Inside a robot's hollow upper arm the cable harness can be unplugged. Its couplers need a soft holder, so they don't rattle or rub as the arm swings. The room is roughly round, about 150 mm across, and is reached through a side opening narrower than that.

In the middle runs the air tube's union, 11 mm across and 34 long. Round it, by angle:
- power couplers, 12 mm across and 60 long: 90°, 215°, 325°
- a power line that only passes, with a 19 x 14 mm plug: 270°
- small couplers, 7.5 x 4.5 mm and 18 long: 136°, 158°, 181°, 197°
- thin leads that only pass, with small plugs: 46°, 213°

How far out each one sits is up to you. Fingers must be able to part the couplers. It's dry in there and a little greasy. 120 a year.

The holder has to fold to get through the opening and then spring back, so it is a foam disc, 10 mm thick. At 152 mm across it fills the room with a slight squeeze, and is bonded in.

Each hole is smaller than what it grips. The union gets 9.5 mm, and the power couplers 10.5 mm, 1.5 mm under their size. The passing power line has the same hole, which must stretch to nearly twice its girth over the plug; that is to be tested. The small couplers sit in 4 mm holes, too fine for the laser, so they are cut with a hollow drill. The two passing leads get 7.5 mm.

The power lines sit 22 to 25 mm from the middle, which leaves at least 10 mm between their couplers for fingertips. The thin leads lie 18 to 37 mm out. The narrowest foam between two holes is about 4.5 mm.

The small couplers stand only 4 mm out of the foam on each side, and 3 to 6 mm apart, so fingers can't part them where they sit. Each must first be drawn out of its hole toward the opening. That takes 14 mm, and its lead, at most 3 mm thick, slides after it through the 4 mm hole. The harness's designer is therefore asked for 20 mm of slack in each of these four leads, on the far side of the disc, which leaves 6 mm to spare. The model doesn't have this slack yet, and without it the small couplers can't be parted.

CAD program (FreeCAD, mm):

```python
"""Upper arm harness pad."""

import math
import FreeCAD as App
import Part
from FreeCAD import Vector

LANES = {"J6": (5.25, 90), "J5": (5.25, 215), "J4": (5.25, 325), "J3": (6, 270), "bus": (4.2, 134), "tool": (4.5, 44),
         "F6": (6.3, 22), "F5": (6.6, 359), "F4": (8.2, 343), "F3": (8.8, 327)}  # radius, angle
LINES = ("J4", "J5", "J6", "F4", "F5", "F6", "tool")
PASSING = ("J3", "F3", "bus")
PAD_D = 152
COUPLER = (12, 60)
AIR_UNION = (11, 34)
PARTING_SPREAD, PAD_T, PAD_GRIP, LEAD_GRIP_D, LEAD_WAY_D = 4.2, 10, 1.5, 4, 7.5
JOINTS = ("J3", "J4", "J5", "J6")


def holes(points, d):
    return [Part.makeCylinder(d / 2, PAD_T, Vector(x, y, 0)) for x, y in points]


def pad_holes(lanes):
    return [(-across, side) for across, side in (lane_at(lane, PARTING_SPREAD) for lane in lanes)]


def lead_holes():
    """These grip the small couplers. They are too fine for the laser, and are cut with a hollow drill."""
    return pad_holes(lane for lane in LINES if lane not in JOINTS)


def harness_pad_sheet():
    """Its holes grip couplers and union, and stretch over the other lines' plugs."""
    blank = Part.makeCylinder(PAD_D / 2, PAD_T)
    tools = holes([(0, 0)], AIR_UNION[0] - PAD_GRIP)
    tools += holes(pad_holes(lane for lane in LINES + PASSING if lane in JOINTS), COUPLER[0] - PAD_GRIP)
    tools += holes(pad_holes(lane for lane in PASSING if lane not in JOINTS), LEAD_WAY_D)
    return blank.cut(tools)


def lane_at(lane, spread=1):
    r, angle = LANES[lane]
    a = math.radians(angle)
    return r * spread * math.cos(a), r * spread * math.sin(a)


pad = harness_pad_sheet()
pad = pad.cut(holes(lead_holes(), LEAD_GRIP_D))

result = pad
Part.show(result)
```
